A thumb presses this lever flat to shut a dive housing, and a finger lifts its front end to open it. Datum is the hook pin's axis with the latch shut: x forward, y left, z up, in mm. These axes are tipped 2.5° nose down from the case's own.

- It turns on a 2 mm pin at x −14.5, z 0.4, which it grips by a knurl at the pin's left end, 2.2 long and 2.3 over its crests. The case's two lugs on that pin are 3 thick, at y ±4.5, with radius 3.4.
- The hook's 2 mm pin, at 0, runs freely in it and pulls it back with 70 N towards x −30.3, z −1.
- It lies in the hook's opening, 17.9 wide from x −19.5 forward, no higher than the hook's top at z 3.4.
- The case's top, at z −4 under x −4, is its stop.
- A lock inside slides 1.6 along both pins and is pushed by thumb from above. It is 10.6 wide, from y −6.2 to 4.4 at rest, and its thumb pad's left face rests at y 1.
- Salt water. 200,000 a year.

The pull passes 0.9 mm below the lever pin, so it turns the lever down on to the case, and the lever needs only a firm stop there. I give it a rounded foot of radius 2 at x −4.

It is injection moulded in polycarbonate. Two cheeks carry the pins and the solid nose, up to 2.2 thick, joins them. Of the thin roof behind the nose, the window leaves only a ledge on the left cheek. The cheeks are 12.4 apart, which clears the lugs by 0.2 a side, and 2.5 thick, which makes the lever 17.4 wide in the 17.9 opening. Each takes 35 N from the hook pin, or 7 MPa on its hole.

The holes at the lever pin are 2.1, and the left one grips its knurl. Those at the hook pin are 2.2 and run.

A window in the roof lets the lugs through and the thumb in. Its edge at y 2.6 stops the lock after 1.6 of travel. The hollow is open to the rear, so the lever can swing up round the lugs. The nose is cut back underneath for a fingertip.

The model, in FreeCAD:

```python
"""Latch lever."""

from math import cos, radians, sin, sqrt, tan
import FreeCAD as App
import Part
from FreeCAD import Vector

DRAFT = 1
PLAY = 0.2  # between moulded faces that move
ROOM_H = 47
WALL = 2.5
MOUTH_X = -12
LUG_T = 3
PIN_D = 2
PIN_GRIP = 2.1
TAKE_UP = 0.08  # running holes lie so far ahead of their pins, so that their play costs the gasket no squeeze
HOOK_PIN_X, HOOK_PIN_Z, LATCH_TILT = 12, 29.5, 2.5
LEVER_PIN = (-14.5, 0.4)
LATCH_TOP, LATCH_FRONT, LATCH_WALL = 3.4, 3.8, 2
HOOK_BACK = -34
BAR_FRONT = -20
BAR_W = 48
LEVER_W, LEVER_R, LEVER_FOOT_X, LEVER_FOOT_R = 17.4, 3, -4, 2
LATCH_LUG_Y = 4.5
CHEEK_Y, LEVER_HOLLOW, LEVER_ROOF = LATCH_LUG_Y + LUG_T / 2 + PLAY, 1.4, 2.35
LOCK_Y = 1
LOCK_BACK = -9.5
LOCK_STROKE = 1.6


def taper(x):
    """How far the body's walls have leaned in at x."""
    return (x - MOUTH_X) * tan(radians(DRAFT))


def cross_hole(x, z, d, length):
    return Part.makeCylinder(d / 2, length, Vector(x, -length / 2, z), Vector(0, 1, 0))


def in_case(x, z):
    """A point of the latch, as (x, z) of the body."""
    p = LATCH.multVec(Vector(x, 0, z))
    return p.x, p.z


LATCH = App.Placement(Vector(HOOK_PIN_X, 0, HOOK_PIN_Z), App.Rotation(Vector(0, 1, 0), LATCH_TILT))


def lever_coring():
    """The hollow between the lever's cheeks, open to the rear."""
    depth = 2 * LATCH_TOP
    spread = depth * tan(radians(DRAFT))
    front, back = LEVER_HOLLOW, LEVER_HOLLOW + HOOK_BACK
    sections = []
    for z, s in ((LEVER_ROOF, 0), (LEVER_ROOF - depth, spread)):
        sections.append(Part.makePolygon([
            Vector(back - s, -CHEEK_Y - s, z),
            Vector(front + s, -CHEEK_Y - s, z),
            Vector(front + s, CHEEK_Y + s, z),
            Vector(back - s, CHEEK_Y + s, z),
            Vector(back - s, -CHEEK_Y - s, z),
        ]))
    return Part.makeLoft(sections, True, True)


foot_x = in_case(LEVER_FOOT_X, -LEVER_FOOT_R)[0]
foot_z = LATCH.inverse().multVec(Vector(foot_x, 0, ROOM_H / 2 + WALL - taper(foot_x) + LEVER_FOOT_R)).z
foot_dx, foot_dz = LEVER_FOOT_R * sin(radians(20)), LEVER_FOOT_R * cos(radians(20))
heel_x, heel_z = LEVER_PIN
brow_x = LATCH_FRONT - LEVER_R - PLAY


def side_point(x, z):
    return Vector(x, -LEVER_W / 2, z)


# Side view: the foot stops on the body, and a finger lifts the nose
heel_top = side_point(heel_x, heel_z + LEVER_R)
heel_back = side_point(heel_x - LEVER_R, heel_z)
heel_bottom = side_point(heel_x, heel_z - LEVER_R)
foot_back = side_point(LEVER_FOOT_X - foot_dx, foot_z - foot_dz)
foot_bottom = side_point(LEVER_FOOT_X, foot_z - LEVER_FOOT_R)
foot_front = side_point(LEVER_FOOT_X + foot_dx, foot_z - foot_dz)
nose_bottom = side_point(LEVER_R - 0.5, -LEVER_R)
nose_top = side_point(LEVER_R + 0.5, 1 - LEVER_R)
brow_front = side_point(brow_x + LEVER_R, heel_z)
brow_mid = side_point(brow_x + LEVER_R / sqrt(2), heel_z + LEVER_R / sqrt(2))
brow_top = side_point(brow_x, heel_z + LEVER_R)
profile = Part.Wire([
    Part.Arc(heel_top, heel_back, heel_bottom).toShape(),
    Part.LineSegment(heel_bottom, foot_back).toShape(),
    Part.Arc(foot_back, foot_bottom, foot_front).toShape(),
    Part.LineSegment(foot_front, nose_bottom).toShape(),
    Part.LineSegment(nose_bottom, nose_top).toShape(),
    Part.LineSegment(nose_top, brow_front).toShape(),
    Part.Arc(brow_front, brow_mid, brow_top).toShape(),
    Part.LineSegment(brow_top, heel_top).toShape(),
])
lever = Part.Face(profile).extrude(Vector(0, LEVER_W, 0)).cut(lever_coring())

# Window for the lugs and the lock; its edges are the lock's stops
stop = LOCK_Y + LOCK_STROKE
outline = Part.makePolygon([
    Vector(BAR_FRONT, -CHEEK_Y, LEVER_ROOF),
    Vector(LEVER_HOLLOW, -CHEEK_Y, LEVER_ROOF),
    Vector(LEVER_HOLLOW, stop, LEVER_ROOF),
    Vector(LOCK_BACK, stop, LEVER_ROOF),
    Vector(LOCK_BACK, CHEEK_Y, LEVER_ROOF),
    Vector(BAR_FRONT, CHEEK_Y, LEVER_ROOF),
    Vector(BAR_FRONT, -CHEEK_Y, LEVER_ROOF),
])
window = Part.Face(outline).extrude(Vector(0, 0, LATCH_WALL))
lever = (
    lever.cut(window)
    .cut(cross_hole(*LEVER_PIN, PIN_GRIP, BAR_W))
    .cut(cross_hole(TAKE_UP, 0, PIN_D + PLAY, BAR_W))
)

result = lever
Part.show(result)
```
